Mount a hoist motor with its gearbox on the deck of a robot. One per robot, so 1,000 a year.

Datum: the gearbox's front face and, for height, the deck's top. The gearbox axis is level, 66 mm up. Its front has a 60 mm pilot, 3 mm long, and four M6 threads on a 70 mm circle, at 45° to the vertical. The body behind it is 80 mm across. A pulley, 70.5 mm across, turns 11.5 mm in front of the face, and M6 cap heads are 6 mm high.

The deck has slots for M6 screws from below, 25 and 62 mm behind the face and 36 mm to each side. Through them the whole unit slides 5 mm sideways when the belts are tensioned.

Motor and gearbox weigh 6.1 kg, with their centre about 120 mm behind the face. Allow for jolts of 3 g and a torque of 44 N m. Dry hall.

The pulley decides the thickness. Between gearbox and pulley there are 11.5 mm, and a screw head takes 6 mm. A 4 mm wall leaves 1.5 mm of air.

An angle of 4 mm steel, laser-cut and folded once, is then strong enough. The overhung weight at 3 g gives 6.1 × 29.4 × 0.12 = 21.5 N m in the fold, and 100 mm of width has a section modulus of 267 mm³, so about 80 MPa. At the lower gearbox screws, beside the pilot hole, 52 mm of width remain: at most 155 MPa, against a yield of 235 MPa. The torque loads the foot's screws with about 300 N each, over their 72 mm spacing.

The wall is 110 mm high with a 60.3 mm hole for the pilot and four 6.6 mm holes. The foot reaches 80 mm back under the gearbox, which hangs 26 mm above the deck. Nobody can hold a nut there, so four 8.7 mm holes take pressed-in M6 nuts and the screws come from below. It is zinc-plated.

The part in CadQuery (millimetres):

```python
"""Motor bracket."""

import cadquery as cq

DECK_Z = 470
DECK_T = 4
DECK_TOP = DECK_Z + DECK_T
SHAFT_Z = 540
GEARBOX_PILOT = 60
GEARBOX_PCD = 70
BRACKET_T, BRACKET_WIDTH, BRACKET_FOOT, BRACKET_SCREWS = 4, 100, 80, [(x, y) for x in (25, 62) for y in (-36, 36)]
CLEARANCE = {3: 3.4, 4: 4.5, 5: 5.5, 6: 6.6, 8: 9, 16: 17}
CLINCH = {4: (5.4, 7.9, 2), 6: (8.7, 11, 4)}  # shank, body, height

BRACKET_AXIS = SHAFT_Z - DECK_TOP

t = BRACKET_T
height = BRACKET_AXIS + 44

# The folded sheet, inside radius t
part = (
    cq.Workplane("XZ")
    .moveTo(BRACKET_FOOT, 0)
    .lineTo(t, 0)
    .threePointArc((t - 2 * t * 0.5**0.5, 2 * t - 2 * t * 0.5**0.5), (-t, 2 * t))
    .lineTo(-t, height)
    .lineTo(0, height)
    .lineTo(0, 2 * t)
    .threePointArc((t - t * 0.5**0.5, 2 * t - t * 0.5**0.5), (t, t))
    .lineTo(BRACKET_FOOT, t)
    .close()
    .extrude(BRACKET_WIDTH / 2, both=True)
    .edges("|Z and >X")
    .fillet(6)
)

# Gearbox pilot and screws
part = (
    part.copyWorkplane(cq.Workplane("YZ", origin=(-t, 0, BRACKET_AXIS)))
    .circle((GEARBOX_PILOT + 0.3) / 2)
    .polarArray(GEARBOX_PCD / 2, 45, 360, 4)
    .circle(CLEARANCE[6] / 2)
    .cutBlind(t)
)

# Clinch holes in the foot
part = (
    part.copyWorkplane(cq.Workplane("XY"))
    .pushPoints(BRACKET_SCREWS)
    .circle(CLINCH[6][0] / 2)
    .cutBlind(t)
)

result = part
```
